A welding robot's power, signal and welding cables and its gas hose plug in at this panel, which closes the back of its base. Seen from inside and measured from the panel's centre, the base has M5 threads at (±112, ±58) and (0, ±58). Two heavy-duty sockets stand upright at x −79 and x −19. Their bodies are 34 mm wide and 85 and 65 mm high, their screws are M4 at ±16 across and ±51.5 and ±41.5 up, and their levers are 57 mm wide. An M24 welding socket sits at (84, 24) and an M12 gas union at (84, −16). A battery carrier, 44 mm wide and reaching from −38 to 40 in height at x 38, must come out alone. It is held by M4 screws at (38, −48) and (38, 50). People pull hard on the plugs. Dusty workshop; 3,000 a year.

Everything here is a flat pattern of openings, so the panel is laser-cut from S235, then drilled, tapped and zinc plated. At 5 mm thick it takes the M4 threads itself, with seven turns each. Sockets and battery carrier can then be unscrewed from outside without reaching for nuts behind the panel.

The outline is 238 × 130 mm, 7 mm beyond the outer screws. The socket windows are 35 mm wide and leave a 25 mm web between them to take the pull of the plugs. With the sockets 60 mm apart, their levers pass each other with 3 mm to spare. The battery window is 48 × 84 mm, which gives the carrier 2 mm at each side and about 3 mm at each end. The holes for the welding socket and the gas union are 0.4 mm over their threads.

The part in CadQuery (millimetres):

```python
"""Connector plate, seen from inside. The origin lies 68 mm below the panel's centre, on its outer face."""

import cadquery as cq

CLEAR = {5: 5.5}


def corners_of(w, h, u=0, v=0):
    return [(u + i * w / 2, v + j * h / 2) for i, j in ((-1, -1), (1, -1), (1, 1), (-1, 1))]


TAPPED_T = 5
PANEL_Z = 68
PANEL_SCREWS = corners_of(224, 116, 0, PANEL_Z) + [(0, PANEL_Z - 58), (0, PANEL_Z + 58)]


def slab(w, h, u, v, radius):
    """A rounded rectangle about (u, v), as thick as the plate."""
    return cq.Workplane("XY").center(u, v).rect(w, h).extrude(TAPPED_T).edges("|Z").fillet(radius)


SOCKET_W = 35
# y, length, screws
POWER_SOCKET = (-79, 86, corners_of(32, 103))
SIGNAL_SOCKET = (-19, 66, corners_of(32, 83))
SOCKETS = (POWER_SOCKET, SIGNAL_SOCKET)
STUD_AT, GAS_AT = (84, 92), (84, 52)
STUD_M = 24
GAS_M = 12
HATCH_Y = 38
HATCH_SCREWS = [(HATCH_Y, 20), (HATCH_Y, 118)]
SOCKET_SCREWS = [(y + u, PANEL_Z + v) for y, length, screws in SOCKETS for u, v in screws]

plate = slab(238, 130, 0, PANEL_Z, 5)
for y, length, screws in SOCKETS:
    plate = plate.cut(slab(SOCKET_W, length, y, PANEL_Z, 3))
plate = plate.cut(slab(48, 84, HATCH_Y, 69, 3))

for points, d in (
    (PANEL_SCREWS, CLEAR[5]),
    ([STUD_AT], STUD_M + 0.4),
    ([GAS_AT], GAS_M + 0.4),
    (SOCKET_SCREWS + HATCH_SCREWS, 4),  # M4 threads
):
    plate = plate.faces(">Z").workplane(origin=(0, 0, 0)).pushPoints(points).hole(d)

result = plate
```
